A rocker that senses the arriving circuit breaker swings 38° on this rod in a key lock for dry cabinets, made 1,500 times a year. Measured from the left edge of the lock's tray, the rod is carried by a lug at x = 11 to 13.5 mm and a tray flange at x = 78.5 to 81 mm, and the rocker's 2.5 mm cheeks hang outside them, with outer faces at x = −36 and 90 mm; all four holes are 6.2 mm. It goes in from the right once tray, lug and rocker are in place, must keep the rocker from wandering sideways, has to come out again for service, and takes up to about 20 N across it at the left cheek.

Four holes of one size, filled from one side, leave no place for a shoulder between them. The rod is therefore plain 6 mm bright bar, 140 mm long, which runs in the 6.2 mm holes with its diameter as drawn. The steel is 11SMnPb30, since the only machining is grooves and chamfers, and it is zinc-plated.

Four grooves, 4 mm in diameter and 0.75 mm wide, take spring clips. One pair sits either side of the tray's flange and fixes the rod. The other pair sits either side of the left cheek and fixes the rocker to the rod. Each clip has 0.2 mm of play, and the right cheek is left free, so the rocker's bent width needs no close tolerance. With the clips off, the rod slides out.

The middle of the left cheek lies 47 mm from the middle of the lug: 20 × 47 / 21.2 mm³ = 44 MPa. The grooves lie where bending is lower.

The part in build123d (millimetres):

```python
"""Rocker rod, drawn along z: z here is x in the lock, measured from the tray's left edge."""

from build123d import *

SHEET = 2.5
PLAY = 0.2
BREAK = 0.3
CLIP, SMALL_CLIP = (4, 9, 0.7), (3.2, 7, 0.6)  # DIN 6799 groove, outside, thickness
GROOVE, SMALL_GROOVE = [(d, t + 0.05) for d, _, t in (CLIP, SMALL_CLIP)]
TRAY_W = 81
ROD = 6
CHEEK_X0 = -36
ROD_X0, ROD_X1 = -43, 97
ROD_GROOVES = [x + side for x in (CHEEK_X0, TRAY_W - SHEET) for side in (-PLAY - GROOVE[1], SHEET + PLAY)]


def between(u0, u1, v0, v1, mode=Mode.ADD):
    """Sketches a rectangle by its four sides."""
    Polygon((u0, v0), (u1, v0), (u1, v1), (u0, v1), align=None, mode=mode)


with BuildPart() as rod:
    with BuildSketch(Plane.XZ) as half:
        between(0, ROD / 2, ROD_X0, ROD_X1)
        chamfer(half.vertices().group_by(Axis.X)[-1], BREAK)
        for x in ROD_GROOVES:
            between(GROOVE[0] / 2, ROD, x, x + GROOVE[1], Mode.SUBTRACT)
    revolve(axis=Axis.Z)

result = rod.part
```
